On the left side of a toy robot's chest hangs a small arm that also carries the robot's big, removable arm. It turns all round in the chest, in a ribbed bearing for a 4 mm journal that runs 3.4 mm in from the side face, with open room behind. Measured outward from that face, on an axis 11 mm below the journal, the big arm's socket has its mouth at 4.0 and its floor at 9.3, a 3.95 bore with ribs 3.72 apart, and snap beads 3.5 apart that end at 5.3. The big arm's body begins at 8.4, and a wheel on the chest begins 30 below the journal. The big arm weighs 12.5 g, and a child pulls it off with up to 20 N. Yearly need: 100,000.

Two pivots and a snap in one slender piece call for acetal, which is springy and slides well on other plastics. It is injection moulded, parted through the axes of journal and peg, so neither needs a side core.

The journal is 4 mm with a 6 mm collar, 1.2 thick, that the chest's shells trap. Where the peg stands, the limb's outer face is 2.1 from the chest, which leaves 1.9 to the socket's mouth. The peg is 3.5 with a 3.8 head, so the socket's ribs grip the head by 0.08 and the beads close behind it. The head's back is a 20 degree ramp, which lets a pull open the beads.

The peg is the weak point: π x 3.5³/32 x 65 MPa gives 270 N mm in bending. A 0.6 radius at its root keeps a notch from lowering that. The arm ends in a fist 23.2 below the journal, so it swings clear of the wheel. A 4.4 mm stud on the outside reaches 5.0.

The part in build123d (millimetres):

```python
"""Suitcase arm left."""

import math
from build123d import *

LEFT, RIGHT = -1, 1
FRONT, BACK = -1, 1
FINE_DRAFT = 0.6
PLAY = 0.2  # running fits
JOURNAL_D, COLLAR_D, COLLAR_T, BEARING_L = 4, 6, 1.2, 3.4  # clamped between two shells by the screw beside it, 20 to 30 N mm
CASE_ARM_PARTS = [(5.8, -4.5, 3, 4.5), (-4, -17, 2.1, 4.1), (-16.5, -23.2, 2.5, 3.5)]  # top, bottom, outer face from the chest (the inner one is at PLAY), half depth
SHOULDER_DROP, SHOULDER_PEG_D = 11, 3.5
PEG_HEAD_D, PEG_HEAD_X, PEG_RAMP, PEG_ROOT_R, SHOULDER_PEG_TIP = 3.8, 5.3, 20, 0.6, 9.3  # 18 N mm, and 18 N to pull the arm off
CASE_ARM_STUDS = {LEFT: (4.4, 5), RIGHT: (5.8, 4.3)}  # diameter, reach
PLANES = {"X": (Plane.YZ, 1), "Y": (Plane.XZ, -1), "Z": (Plane.XY, 1)}


def tan(degrees):
    return math.tan(math.radians(degrees))


def disc(d, *centres):
    with BuildSketch() as sketch:
        with Locations(*(centres or [(0, 0)])):
            Circle(d / 2)
    return sketch.sketch


def outline(*corners):
    """A polygon through corners (u, v) or (u, v, radius)."""
    with BuildSketch() as sketch:
        Polygon(*[corner[:2] for corner in corners], align=None)
        for u, v, *radius in corners:
            if radius and radius[0]:
                fillet(sketch.vertices().sort_by_distance((u, v, 0))[0], radius[0])
    return sketch.sketch


def rect(u0, u1, v0, v1, r=0):
    """A rectangle with one corner radius, or four from the lower left anticlockwise."""
    (u0, u1), (v0, v1) = sorted((u0, u1)), sorted((v0, v1))
    radii = r if isinstance(r, tuple) else (r,) * 4
    return outline(*[(*corner, radius) for corner, radius in zip([(u0, v0), (u1, v0), (u1, v1), (u0, v1)], radii)])


def prism(axis, sketch, start, end, taper=0, edge=0):
    """A sketch extruded from start to end; its sides are drafted by taper, and its far edge is rounded."""
    plane, sign = PLANES[axis]
    solids = []
    for face in sketch.faces():
        with BuildPart() as feature:
            extrude(face, amount=abs(end - start), dir=(0, 0, 1))
            if taper:
                draft(feature.faces().group_by(Axis.Z)[1], Plane.XY, taper)
            if edge:
                fillet(feature.faces().sort_by(Axis.Z)[-1].edges(), edge)
        solid = feature.solid() if (end - start) * sign > 0 else feature.solid().mirror(Plane.XY)
        solids.append(plane.offset(start * sign) * solid)
    return Part(solids)


def pad(*feature, **options):
    add(prism(*feature, **options))


def turned(axis, corners, at=(0, 0)):
    """A solid of revolution; corners are (place along the axis, radius) or (place, radius, fillet)."""
    plane, sign = PLANES[axis]
    profile = outline(*[(r, sign * h, *rest) for h, r, *rest in corners])
    with BuildPart() as feature:
        revolve(Plane.XZ * profile, Axis.Z)
    return plane * Pos(*at) * Rot(0, 0, 45) * feature.part


def collared_journal():
    """A journal along -X, with the collar that two shells trap."""
    pad("X", disc(JOURNAL_D), 0.8, -BEARING_L - PLAY)
    pad("X", disc(COLLAR_D), -BEARING_L - PLAY, -BEARING_L - PLAY - COLLAR_T, edge=0.3)


def handed(part, side):
    """Pieces are drawn for the right side; the left one is their mirror image."""
    return part if side == RIGHT else mirror(part, about=Plane.YZ)


side = LEFT

stud_d, stud_reach = CASE_ARM_STUDS[side]
r, head, root = SHOULDER_PEG_D / 2, PEG_HEAD_D / 2, CASE_ARM_PARTS[1][2]
with BuildPart() as arm:
    for top, bottom, thickness, depth in CASE_ARM_PARTS:
        for way in (FRONT, BACK):
            pad("Y", rect(PLAY, thickness, bottom, top, 0.6), 0, way * depth, FINE_DRAFT, 0.4)
    collared_journal()
    pad("X", disc(stud_d), 1, stud_reach, edge=0.6)
    # The shoulder peg: rounded at its root, with a head that the socket snaps over
    add(turned("X", [(1, 0), (1, r + 1), (root - 0.1, r + 1), (root - 0.1, r, PEG_ROOT_R), (PEG_HEAD_X, r), (PEG_HEAD_X + (head - r) / tan(PEG_RAMP), head),
                     (SHOULDER_PEG_TIP - 0.9, head), (SHOULDER_PEG_TIP, head - 0.3), (SHOULDER_PEG_TIP, 0)], (0, -SHOULDER_DROP)))

result = handed(arm.part, side)
```
